This part holds a screwdriver bit, turns it and guides it down to the screw.

- Datum: top of the upper of two lined bushes, 10 mm bore, filling 0 to 12 and 40.5 to 52.5 mm below it.
- Travel: 70 mm down from the raised position as now set, and up to 82 when the machine's stop is reset.
- Bit: 110 long, 6.35 mm hexagon shank with a ball groove 9.5 mm from its end. Raised, its tip is 156 mm below the datum. It must be replaceable.
- Drive from above: a 5.95 mm round stub with a 25 mm flat starting 2 mm from its end. Raised, that end is at most 87.4 mm above the datum. The stub enters 15.6 to 30 mm and must be locked anywhere between.
- Loads: 2 N m, 140 N thrust.
- No hole may run through a bush.
- 800 a year.

The stub's height sets the length, and every screw hole must keep out of the bushes. Raised, the lower end is 61 mm below the datum, 8.5 past the lower bush. The top must still clear the upper bush after 82 mm of travel. At 164 overall, 21 mm remains above it, and the two M3 locking screws, 5 and 11 from the top, stay outside. Their holes end 12.5 from the top, so the bushes alone need 61 + 82 + 12.5 = 155.5 mm. For both screws to bear on the flat the stub must enter 14.5, and that needs 61 + 87.4 + 14.5 = 162.9 mm.

The journal is 9.95, ground and chromed, in 42CrMo4. The upper socket is 6 mm by 30 deep for the stub.

Below, a 6.4 hexagon is broached 10 deep, with a 7.6 mm relief behind it for the chips. The wall there is 1.2 mm, but torsion is only 16 × 2,000 × 9.95/(π × (9.95⁴ − 7.6⁴)) = 16 MPa. The hexagon drives the bit and the floor, 15 deep, takes the thrust. A third M3 screw, 5.5 from the end, sits in the bit's groove and only keeps it in.

The part in FreeCAD (millimetres):

```python
"""Bit spindle. Z points up from its lower end, which is 61 below the brief's datum when raised."""

import math

import FreeCAD as App
import Part
from FreeCAD import Vector

LEAD_IN = 0.5
RUNNING = 0.05  # a shaft's undersize in a bore
SET_SCREW_D = 3
HEX = 6.35
HEX_GROOVE_DOWN = 9.5
YOKE_BORE = 6
SPINDLE_D, SPINDLE_L, STUB_SOCKET_L = 10, 164, 30
STUB_SCREW_ZS = (SPINDLE_L - 11, SPINDLE_L - 5)
BIT_SOCKET_HEX, BIT_SOCKET_L, BROACH_PILOT_D, CHIP_ROOM_D, CHIP_ROOM_L = HEX + RUNNING, 15, 6.5, 7.6, 5  # the hexagon drives the bit and the floor pushes it
BIT_SCREW_Z = BIT_SOCKET_L - HEX_GROOVE_DOWN  # the set screw lies in the bit's groove and only keeps it in


def hexagon(across_flats, low, high):
    r = across_flats / math.sqrt(3)
    corners = [Vector(r * math.cos(math.radians(a)), r * math.sin(math.radians(a)), low) for a in range(0, 360, 60)]
    section = Part.Face(Part.makePolygon(corners + corners[:1]))
    return section.extrude(Vector(0, 0, high - low))


def drilled(d, depth, origin, outward):
    """A flat-bottomed or through hole, down from a place on a face whose normal is outward."""
    return Part.makeCylinder(d / 2, depth, origin, outward * -1)


BROACHED_L = BIT_SOCKET_L - CHIP_ROOM_L

spindle = Part.makeCylinder((SPINDLE_D - RUNNING) / 2, SPINDLE_L)
spindle = spindle.makeChamfer(LEAD_IN, [e for e in spindle.Edges if isinstance(e.Curve, Part.Circle)])

pilot_lead_in = (CHIP_ROOM_D - BROACH_PILOT_D) / 2
cuts = [
    Part.makeCylinder(BROACH_PILOT_D / 2, BROACHED_L),
    Part.makeCone(CHIP_ROOM_D / 2, BROACH_PILOT_D / 2, pilot_lead_in),
    Part.makeCylinder(CHIP_ROOM_D / 2, CHIP_ROOM_L, Vector(0, 0, BROACHED_L)),
    hexagon(BIT_SOCKET_HEX, 0, BROACHED_L),
    drilled(YOKE_BORE, STUB_SOCKET_L, Vector(0, 0, SPINDLE_L), Vector(0, 0, 1)),
    Part.makeCone(YOKE_BORE / 2, YOKE_BORE / 2 + 0.3, 0.3, Vector(0, 0, SPINDLE_L - 0.3)),
]
for z in (BIT_SCREW_Z, *STUB_SCREW_ZS):
    cuts.append(drilled(SET_SCREW_D, SPINDLE_D / 2, Vector(0, SPINDLE_D / 2, z), Vector(0, 1, 0)))
for tool in cuts:
    spindle = spindle.cut(tool)

result = spindle
Part.show(result)
```
